Hold a 625 ball bearing (5 x 16 x 5 mm) for the free end of a drone camera's tilt axis.

It mounts on the inner face of an upright aluminium plate 1.5 mm thick; call that face zero. The plate has a 13.5 mm hole on the axis and three 3.4 mm holes on a 23 mm circle, and screws will come through from its far side. The bearing lies directly against the plate, which stops it on that side; you stop it on the other. An 8 mm axle leaves the bearing inward and carries a 22 mm disc, which turns with the camera and starts 13 mm from zero. The load is 38 N across the axis in a hard landing. 200 a year.

The plate already closes one side of the bearing, so the housing is a cup with its open end on the plate. It is turned from 6061 bar, seat and lip in one chucking, and then tapped.

The seat is 16 mm across and 5 mm deep, the bearing's own size, so the bearing is held between plate and lip without a circlip. The lip is 2 mm thick with a 13.5 mm opening. It covers the outer ring by 1.25 mm and leaves 2.75 mm round the axle.

That makes 7 mm in height, 6 mm short of the turning disc. The outside is 30 mm: with M3 threads on the 23 mm circle, 2 mm of metal remains both toward the seat and toward the rim. The threads run right through, so an M3 x 6 screw takes 4.5 mm of thread behind the plate. A 0.3 mm chamfer at the seat's mouth starts the bearing.

The part in build123d (millimetres):

```python
"""Idler housing. z = 0 lies on the plate's inner face, which shuts the bearing in."""

from build123d import *

M3 = 3
LEAD_IN = 0.5
IDLER_D = 16
IDLER_W = 5
HOUSING_D = 30
HOUSING_H = 7
HOUSING_LIP = 13.5
HOUSING_PCD = 23


def outline(corners):
    """A flat face through corners (x, y) or (x, y, radius)."""
    face = Face(Wire.make_polygon([c[:2] for c in corners]))
    for corner in corners:
        if len(corner) > 2:
            face = face.fillet_2d(corner[2], [face.vertices().sort_by_distance(corner[:2])[0]])
    return face if face.normal_at().Z > 0 else -face


def half_section(corners):
    """Corners (radius, z), as the face that is revolved about z."""
    return Plane.XZ * outline(corners)


def polar(radius, angle):
    return Vector(radius, 0).rotate(Axis.Z, angle)


def on_circle(diameter, count, start=0):
    return [polar(diameter / 2, start + 360 * k / count) for k in range(count)]


r, s = HOUSING_D / 2, IDLER_D / 2
with BuildPart() as housing:
    revolve(half_section([(s + 0.3, 0), (r, 0), (r, HOUSING_H - LEAD_IN), (r - LEAD_IN, HOUSING_H), (HOUSING_LIP / 2, HOUSING_H), (HOUSING_LIP / 2, IDLER_W), (s, IDLER_W), (s, 0.3)]), Axis.Z)
    with Locations((0, 0, HOUSING_H)), Locations(on_circle(HOUSING_PCD, 3, 90)):
        Hole(M3 / 2)

result = housing.part
```
